Two 18650 cells, 18.4 × 65 mm with 6.6 mm buttons 1.2 mm high, ride in this half of a school robot's battery box, head to tail, and children change them daily; 5,000 a year are needed. From the centre of the face on its carrier plate (x across, y up, z back), the cells' axes lie at y ±10, z 16.5 mm, M4 screws fix the plate at x ±24, y 0, and other screw heads, 7 mm wide and 2.8 mm high, stand on the plate at x ±32, y 21.5 mm. The lid seats at z 14 mm, 51 mm wide, with M3 screws at x ±42.5, y 0 that end at z 3.3 mm, in posts 8.8 mm thick that reach down to z 7 mm; four spring leaves, 7 mm wide, sit on 2.2 mm screws at x ±40, y ±10, z 7.8 mm with their free faces at x ±31.7 mm; and a lead leaves downward at x −40 mm through a grommet with a 5.5 mm neck. A reversed cell must make no contact, and knocks must not crush the leaves.

I mould it in ABS with 1.8 mm walls: a well 14 mm high outside, whose two end walls rise to 29 mm so that the lid drops between them. Four ribs at x = ±17, hollowed to the cells with 0.25 mm of play, cradle them.

Two fins beside each leaf take the knocks. At the minus end they stop the cell about 0.5 mm past its place. At the plus end they stand at x = 31.4 mm, 7.5 mm apart, so the button passes but a flat end stops about 0.3 mm short of the leaf. Plus and minus signs on the floor show the way.

Posts 8 mm thick take brass inserts for the lid's screws, because threads in ABS would wear with daily use. Notches clear the plate's screw heads and seat the grommet, and each end wall has a 2.5 mm vent. The corners are rounded inside only, so they are thicker than the walls and may sink a little.

The part in CadQuery (millimetres):

```python
"""Battery tray."""

import math
import cadquery as cq

HOLE = 4.2
SLOT_DROP = 6
PLATE_SCREW_X = 32
SHUT_OFF = 3  # degrees of lean on the faces where a mould's cavity shuts on its core
CORNER_R, RIB_ROOT_R = 0.5, 0.25  # inside radii between walls and at the roots of ribs, as parts of the wall
PILOT_D = 1.8
BOSS_D = 4.8
BOX_W, BOX_H, BOX_T, BOX_WALL, BOX_Z, BOX_SCREW_X = 100, 51, 29, 1.8, -27.5, 24
BOX_SEAM, BOX_CHAMFER, BOX_VENT_D, BOX_DRAFT = 14, 8, 2.5, 0.75
CELL_D = 18.4
CELL_L = 65
CELL_BUTTON_H = 1.2
CELL_Y = 10
CELL_Z = 16.5
CRADLE_X = 17
CRADLE_T = 1.2
CRADLE_PLAY = 0.25
LID_SCREW_X = 42.5
LID_POST_Z = 7
INSERT_D = 4
INSERT_POST_D = 8
STOP_Y, STOP_T, STOP_H, STOP_TAIL_H = 4.5, 1.45, 13.5, 7  # two fins beside each leaf take a cell's knocks
MINUS_STOP = CELL_L / 2 + 0.5  # the far leaf still presses when the cell lies against it
PLUS_STOP = CELL_L / 2 - CELL_BUTTON_H + 0.1  # only the button passes, so a reversed cell makes no contact
SIGN_X, SIGN_L, SIGN_W, SIGN_H = 25, 6, 1.2, 0.4  # plus and minus on the floor
CONTACT_X = 40
CONTACT_Z = 7.8
LEAD_X = 40
GROMMET_NECK = 5.5
LEAD_Z = BOX_SEAM - GROMMET_NECK / 2


def rib(length, thickness, height, draft, wall):
    """A moulded rib along x that stands on a wall at z = 0, with a radius at each side of its root."""
    root, tip, foot = thickness / 2, thickness / 2 - height * math.tan(math.radians(draft)), thickness / 2 + wall / 2
    right = [(tip, height), (root, 0), (foot, 0), (foot, -wall / 4)]
    roots = cq.selectors.BoxSelector((-length, -root - 0.1, -0.1), (length, root + 0.1, 0.1))
    return (
        cq.Workplane("YZ", origin=(-length / 2, 0, 0))
        .polyline([(-y, z) for y, z in right] + right[::-1])
        .close()
        .extrude(length)
        .edges("|X")
        .edges(roots)
        .fillet(RIB_ROOT_R * wall)
    )


def polar(radius, degrees):
    return (radius * math.cos(math.radians(degrees)), radius * math.sin(math.radians(degrees)))


PLATE_SCREW_Y = -SLOT_DROP - BOX_Z


def box_section(inset=0):
    """The box seen from its end: y up and z back, with draft both ways from the lid's seam."""
    half, slope = BOX_H / 2 - inset, math.tan(math.radians(BOX_DRAFT))
    upper = [(half - (BOX_SEAM - inset) * slope, inset), (half, BOX_SEAM), (half - BOX_CHAMFER + inset / 2, BOX_T - inset)]
    return (
        cq.Workplane("YZ", origin=(-BOX_W, 0, 0))
        .polyline(upper + [(-y, z) for y, z in reversed(upper)])
        .close()
    )


def box_plan(half_length, opening):
    """A block that limits a length: it narrows both ways from the seam, or opens toward the back."""
    slope = math.tan(math.radians(BOX_DRAFT))
    right = [(half_length - BOX_SEAM * slope, -1), (half_length, BOX_SEAM), (half_length + (BOX_T - BOX_SEAM) * slope * (1 if opening else -1), BOX_T + 1)]
    return (
        cq.Workplane("XZ", origin=(0, BOX_H, 0))
        .polyline(right + [(-x, z) for x, z in reversed(right)])
        .close()
        .extrude(2 * BOX_H)
    )


def box_room():
    """The well under the seam with its corners rounded, and the gap between the end walls above it."""
    plan = box_plan(BOX_W / 2 - BOX_WALL, True)
    below = cq.Workplane("XY").box(2 * BOX_W, 2 * BOX_H, BOX_SEAM, centered=(True, True, False))
    well = (
        box_section(BOX_WALL)
        .extrude(2 * BOX_W)
        .intersect(plan)
        .intersect(below)
        .edges("not >Z")
        .fillet(CORNER_R * BOX_WALL)
    )
    gap = (
        cq.Workplane("XY", origin=(0, 0, BOX_SEAM))
        .box(BOX_W, BOX_H + 2, BOX_T, centered=(True, True, False))
        .intersect(plan)
    )
    return well.union(gap)


def cell_cradles(z0, z1):
    """Four ribs, hollowed to the cells."""
    cells = (
        cq.Workplane("YZ", origin=(-BOX_W / 2, 0, 0))
        .pushPoints([(-CELL_Y, CELL_Z), (CELL_Y, CELL_Z)])
        .circle(CELL_D / 2 + CRADLE_PLAY)
        .extrude(BOX_W)
    )
    return (
        cq.Workplane("XY", origin=(0, 0, z0))
        .rarray(2 * CRADLE_X, 2 * CELL_Y, 2, 2)
        .rect(CRADLE_T + 0.3, 11)
        .extrude(z1 - z0, taper=0.6)
        .cut(cells)
    )


def cradle_roots(shell, z):
    return shell.edges().filter(
        lambda e: abs(e.Center().z - z) < 0.01 and abs(abs(e.Center().x) - CRADLE_X) < CRADLE_T
    )


CONTACTS = [(x, y) for x in (-CONTACT_X, CONTACT_X) for y in (-CELL_Y, CELL_Y)]
PLUS_ENDS = [(x, y) for x, y in CONTACTS if x * y > 0]
LID_SCREWS = [(-LID_SCREW_X, 0), (LID_SCREW_X, 0)]
BOX_VENT_Z = BOX_SEAM


def cell_stop(face):
    """Two gussets about a cell's axis, from its end at x = face to the wall."""
    wall, lean = (BOX_W - BOX_WALL) / 2, (STOP_H - BOX_WALL) * math.tan(math.radians(BOX_DRAFT))
    fin = rib(BOX_W, STOP_T, STOP_H, 0.6, BOX_WALL)
    outline = (
        cq.Workplane("XZ", origin=(0, CELL_D, 0))
        .polyline([(face - lean, BOX_WALL), (face, STOP_H - 0.8), (face + 0.8, STOP_H), (wall, STOP_TAIL_H), (wall, BOX_WALL)])
        .close()
        .extrude(2 * CELL_D)
    )
    return (
        fin.translate((0, -STOP_Y, BOX_WALL))
        .union(fin.translate((0, STOP_Y, BOX_WALL)))
        .intersect(outline)
    )


def head_notches():  # room for the heads of the plate's screws
    return (
        cq.Workplane("XY")
        .pushPoints([(x, PLATE_SCREW_Y + 2) for x in (-PLATE_SCREW_X, PLATE_SCREW_X)])
        .rect(9, 12)
        .extrude(3, taper=SHUT_OFF)
    )


def lead_notch():
    """A round seat for the grommet, whose sides open toward the seam."""
    x, z = polar(GROMMET_NECK / 2, -SHUT_OFF)
    top = x + (GROMMET_NECK - z) * math.tan(math.radians(SHUT_OFF))
    return (
        cq.Workplane("XZ", origin=(-LEAD_X, -BOX_H / 2 + 2 * BOX_WALL, LEAD_Z))
        .moveTo(-x, z)
        .threePointArc((0, -GROMMET_NECK / 2), (x, z))
        .lineTo(top, GROMMET_NECK)
        .lineTo(-top, GROMMET_NECK)
        .close()
        .extrude(4 * BOX_WALL)
    )


tray = (
    box_section()
    .extrude(2 * BOX_W)
    .intersect(box_plan(BOX_W / 2, False))
    .cut(box_room())
    .union(cell_cradles(BOX_WALL, CELL_Z - 6))
)
tray = cradle_roots(tray, BOX_WALL).fillet(RIB_ROOT_R * BOX_WALL)

for x, y in CONTACTS:
    plus = (x, y) in PLUS_ENDS
    stop = cell_stop(PLUS_STOP if plus else MINUS_STOP)
    if x < 0:
        stop = stop.rotate((0, 0, 0), (0, 0, 1), 180)
    tray = tray.union(stop.translate((0, y, 0)))
    floor = cq.Workplane("XY", origin=(math.copysign(SIGN_X, x), y, BOX_WALL))
    sign = floor.rect(SIGN_W, SIGN_L).extrude(SIGN_H)
    if plus:
        sign = sign.union(floor.rect(SIGN_L, SIGN_W).extrude(SIGN_H))
    tray = tray.union(sign)

boss = cq.Workplane(obj=cq.Solid.makeCone(BOSS_D / 2 + 0.2, BOSS_D / 2 + 0.1, CONTACT_Z - BOX_WALL))
pilot = cq.Workplane(obj=cq.Solid.makeCone(PILOT_D / 2 - 0.08, PILOT_D / 2, CONTACT_Z - 1))
for x, y in CONTACTS:
    tray = tray.union(boss.translate((x, y, BOX_WALL))).cut(pilot.translate((x, y, 1)))

post = cq.Workplane(obj=cq.Solid.makeCone(INSERT_POST_D / 2 + 0.1, INSERT_POST_D / 2, LID_POST_Z - BOX_WALL))
bore = cq.Workplane("XY").circle(INSERT_D / 2).extrude(LID_POST_Z - BOX_WALL)
for x, y in LID_SCREWS:
    tray = tray.union(post.translate((x, y, BOX_WALL))).cut(bore.translate((x, y, BOX_WALL)))

screw_holes = (
    cq.Workplane("XY")
    .pushPoints([(-BOX_SCREW_X, 0), (BOX_SCREW_X, 0)])
    .circle(HOLE / 2)
    .extrude(BOX_WALL)
)
vent = (
    cq.Workplane("YZ", origin=(-(BOX_W + 1) / 2, 0, BOX_VENT_Z))
    .circle(BOX_VENT_D / 2)
    .extrude(BOX_W + 1)
)
tray = tray.cut(screw_holes).cut(head_notches()).cut(lead_notch()).cut(vent)

result = tray
```
